A central motor pinion drives three of these, each turning one crankshaft of a robot reducer. Zero is the face of the crank bearing that the hub stops against.

The pinion has 12 teeth, module 2, 20°, shift +0.5, 63 mm away, with teeth from 17 to 33; the step is 4.25 to 1. Neighbouring gears stand 109.1 mm apart. Up to 9 the hub lies inside a 58 mm bore, where a circlip's lugs leave 48 mm free.

The crank offers a 29.99 mm pilot from 0 to 4 and a spline to JIS D 2001, 30 × 22 × 1.25, from 13. One spline tooth is cut down to radius 14.3 and marks the crank's phase. A 1.5 mm circlip groove starts at 19.5, and the shaft ends at 23.

Torque is 32 N m at 600 rpm, 117 in a crash. We make 15,000 a year and can't grind teeth.

4.25 × 12 gives 51 teeth, and a shift of −0.5 balances the pinion's and keeps the 63 mm centres. The tips come to 104 mm, which leaves 5 mm between neighbours.

The teeth have to stand well behind the bearing, so the gear is dished: a 38 mm hub nose passes inside the circlip lugs, then flares to carry a rim 12 mm wide, from 19 to 31. Recesses of 61 and 41 mm in the outer face give pliers room at the shaft's circlip.

Tooth force is only 32 / 0.051 = 630 N, and 2.3 kN in a crash, so hobbed and carburised 16MnCr5 is enough without tooth grinding; 0.08 mm of thinning covers the distortion.

The spline engages for just 6.5 mm and would let the gear rock, so a ground 30 mm pilot at the nose steadies it. One spline gap is left shallow, in line with a gear tooth, and fits only over the cut-down tooth.

The part in CadQuery (millimetres):

```python
"""Spur gear. Along z from the nose of its hub. One tooth and the shallow gap of the spline point along +x."""

from math import acos, cos, degrees, pi, radians, sin, tan
import cadquery as cq

EDGE = 0.5
DISCS_FROM, DISC_PITCH = 47, 19
DISCS_TO = DISCS_FROM + 2 * DISC_PITCH
RELIEF_W, RELIEF_DEPTH = 1.6, 0.4           # where the grinding wheel runs out of the pilot bore, ahead of the spline
JOURNAL_D = 30
TAPER_W = 20
WASHER_T = 2
REAR_CUP = DISCS_TO + WASHER_T + TAPER_W
GEAR_GROOVE_D = 28.6
PRESSURE_ANGLE = 20
GEAR_MODULE, GEAR_TEETH, GEAR_SHIFT, GEAR_BACKLASH = 2, 51, -0.5, 0.08
GEAR_OD = GEAR_MODULE * (GEAR_TEETH + 2 + 2 * GEAR_SHIFT)
GEAR_FROM, GEAR_TO, GEAR_W = REAR_CUP, 138, 12          # the hub reaches into the 58 mm bore and stops on the crank bearing
HUB_TO = 126.5
GEAR_L, HUB_L = GEAR_TO - GEAR_FROM, HUB_TO - GEAR_FROM
HUB_D, HUB_NOSE_L, DISH_D = 38, 9, 66
HUB_PILOT_D = 30
GEAR_RECESS_D, GEAR_RECESS_DEPTH, GEAR_RECESS_R, CLIP_RECESS_D = 61, 3.5, 2, 41
SPLINE_MODULE, SPLINE_TEETH, SPLINE_SHIFT, SPLINE_D = 1.25, 22, 0.8, 29.75      # involute spline JIS D 2001, 30 x 22 x 1.25
SPLINE_BORE = 27.5
SPLINE_CREST_D = 29.9
SPLINE_FROM = 120
FLAT_R, FLAT_PLAY = GEAR_GROOVE_D / 2, 0.1              # one spline tooth is topped and its gap in the hub is shallow: a gear goes on only in time


def polar(r, angle):
    return r * cos(radians(angle)), r * sin(radians(angle))


def tooth_flank(module, teeth, shift, thinning, radii):
    """(r, half the tooth's angle) of an involute tooth at each of the radii."""
    pressure = radians(PRESSURE_ANGLE)
    base = module * teeth / 2 * cos(pressure)
    half = (pi / 2 + 2 * shift * tan(pressure) - thinning / module) / teeth + tan(pressure) - pressure
    rolls = [acos(min(base / r, 1)) for r in radii]
    return [(r, degrees(half - tan(roll) + roll)) for r, roll in zip(radii, rolls)]


def wheel_outline(teeth, flank):
    """The closed outline of all teeth, the first on +x; flank holds root, middle and tip."""
    step = 360 / teeth
    (root, root_half), (middle, middle_half), (crest, crest_half) = flank
    outline = cq.Workplane("XY").moveTo(*polar(root, -root_half))
    for k in range(teeth):
        angle = k * step
        outline = (
            outline
            .threePointArc(polar(middle, angle - middle_half), polar(crest, angle - crest_half))
            .threePointArc(polar(crest, angle), polar(crest, angle + crest_half))
            .threePointArc(polar(middle, angle + middle_half), polar(root, angle + root_half))
            .threePointArc(polar(root, angle + step / 2), polar(root, angle + step - root_half))
        )
    return outline.close()


GEAR_PITCH_R = GEAR_MODULE * GEAR_TEETH / 2
GEAR_ROOT_R = GEAR_PITCH_R + (GEAR_SHIFT - 1.25) * GEAR_MODULE
HUB_FLANK = tooth_flank(SPLINE_MODULE, SPLINE_TEETH, SPLINE_SHIFT, 0, (SPLINE_BORE / 2, (SPLINE_BORE + SPLINE_D) / 4, SPLINE_CREST_D / 2))
GEAR_FLANK = tooth_flank(GEAR_MODULE, GEAR_TEETH, GEAR_SHIFT, GEAR_BACKLASH, (GEAR_ROOT_R, (GEAR_ROOT_R + GEAR_OD / 2) / 2, GEAR_OD / 2))

# The hob leaves rounded roots; they are drawn sharp
bore, seat, tip, recess, back = SPLINE_BORE / 2, HUB_PILOT_D / 2, GEAR_OD / 2 + 1, GEAR_RECESS_D / 2, GEAR_L - GEAR_W
floor, spline_from = GEAR_L - GEAR_RECESS_DEPTH, SPLINE_FROM - GEAR_FROM
teeth = wheel_outline(GEAR_TEETH, GEAR_FLANK).extrude(GEAR_L)
flat = (
    cq.Workplane("XY")
    .box(JOURNAL_D, JOURNAL_D, GEAR_L, centered=(False, True, False))
    .translate((FLAT_R + FLAT_PLAY, 0, 0))
)
spline = wheel_outline(SPLINE_TEETH, HUB_FLANK).extrude(GEAR_L).cut(flat)

gear = (
    cq.Workplane("XZ")
    .moveTo(seat + EDGE, 0)
    .lineTo(HUB_D / 2 - EDGE, 0)
    .lineTo(HUB_D / 2, EDGE)
    .lineTo(HUB_D / 2, HUB_NOSE_L)
    .lineTo(DISH_D / 2, back)
    .lineTo(tip, back)
    .lineTo(tip, GEAR_L)
    .lineTo(recess, GEAR_L)
    .lineTo(recess, floor + GEAR_RECESS_R)
    .tangentArcPoint((recess - GEAR_RECESS_R, floor), relative=False)
    .lineTo(CLIP_RECESS_D / 2 + EDGE, floor)
    .lineTo(CLIP_RECESS_D / 2, floor - EDGE)
    .lineTo(CLIP_RECESS_D / 2, HUB_L)
    .lineTo(bore - 1, HUB_L)
    .lineTo(bore - 1, spline_from)
    .lineTo(seat + RELIEF_DEPTH, spline_from)
    .lineTo(seat + RELIEF_DEPTH, spline_from - RELIEF_W)
    .lineTo(seat, spline_from - RELIEF_W)
    .lineTo(seat, EDGE)
    .close()
    .revolve(360, (0, 0), (0, 1))
    .intersect(teeth)
    .cut(spline)
)

result = gear
```
